Inside a sealed underwater pod, the battery and the motor unit must be held apart, and the slack of the battery leads needs somewhere to lie.

- Housing: 76 mm bore with one rib along it, 14 mm wide, whose inner face is 29.5 mm from the axis.
- Distance from the battery's end ring to the motor unit's rim: 39.6 mm.
- Battery ring: flat from 66 to 73.6 mm in diameter. Motor rim: 70 to 75.6 mm.
- Four power leads, 3.5 mm thick and each with some 200 mm of slack, and two thin leads loop in between.
- A foam spring at the far end keeps the battery pressed this way.
- No sharp edges against the leads; the part must not conduct.
- It goes in by hand before the motor unit. 150 a year.

The leads need the middle, so the spacer is a thin ring at the bore's edge. It is 39.6 mm long, the full distance, and bears directly on the battery's ring and the motor unit's rim.

The outside is 75 mm in diameter, 0.5 mm a side under the bore, so it slides in by hand. The wall is 2 mm. That leaves 71 mm inside for the loops, and its ends land on both neighbours' rims.

A 15 mm gap clears the rib by 0.5 mm a side and keeps the spacer from turning. The gap goes through the wall, which makes the ring a C; the bore around it keeps it in shape. Five round windows, 22.6 mm in diameter, pierce the wall.

With square edges at its windows, gap and ends, the spacer would miss one need, since the loops lie against them. So all edges on the inside are rounded: those of the windows and the gap by 1 mm, those of the ends by 0.5 mm. The ends then still bear on the battery's ring, from 72 to 73.6 mm in diameter, which is 0.8 mm a side; rounded by 1 mm, they would keep only 0.3 mm.

PA12 insulates, and powder printing makes ring, gap and windows in one step without a tool.

The model, in CadQuery:

```python
"""Battery spacer."""

import cadquery as cq

SLEEVE_AT = 309
SPINE_W = 14
HOUSING_FRONT = -30
CELL_L = 70.2
PACK_AT = 79
HOLDER_R = 37.5
HOLDER_RIM = 5
NOTCH_PLAY = 0.5
SPACER_T = 2
EDGE_R = 1  # inner edges of gap and windows, for the leads' sake
END_R = 0.5  # inner edges of the ends, which must still bear on the battery's ring
MODULE_L = CELL_L + 2 * HOLDER_RIM
SPACER_L = SLEEVE_AT + HOUSING_FRONT - PACK_AT - 2 * MODULE_L


spacer = cq.Workplane("XY").circle(HOLDER_R).circle(HOLDER_R - SPACER_T).extrude(SPACER_L)
spacer = spacer.cut(
    cq.Workplane("XY", origin=(HOLDER_R, 0, SPACER_L / 2))
    .box(6 * SPACER_T, SPINE_W + 2 * NOTCH_PLAY, 2 * SPACER_L)  # the gap for the rib
)

window = (
    cq.Workplane("YZ", origin=(HOLDER_R - 3 * SPACER_T, 0, SPACER_L / 2))
    .circle(SPACER_L / 3.5)
    .extrude(6 * SPACER_T)
)
for a in range(60, 360, 60):
    spacer = spacer.cut(window.rotate((0, 0, 0), (0, 0, 1), a))

# The inside is the second largest face; by height, its first and last edges are those of the ends
spacer = spacer.faces(cq.selectors.AreaNthSelector(-2)).edges("not(<Z or >Z)").fillet(EDGE_R)
spacer = spacer.faces("|Z").edges(cq.selectors.RadiusNthSelector(-2)).fillet(END_R)

result = spacer
```
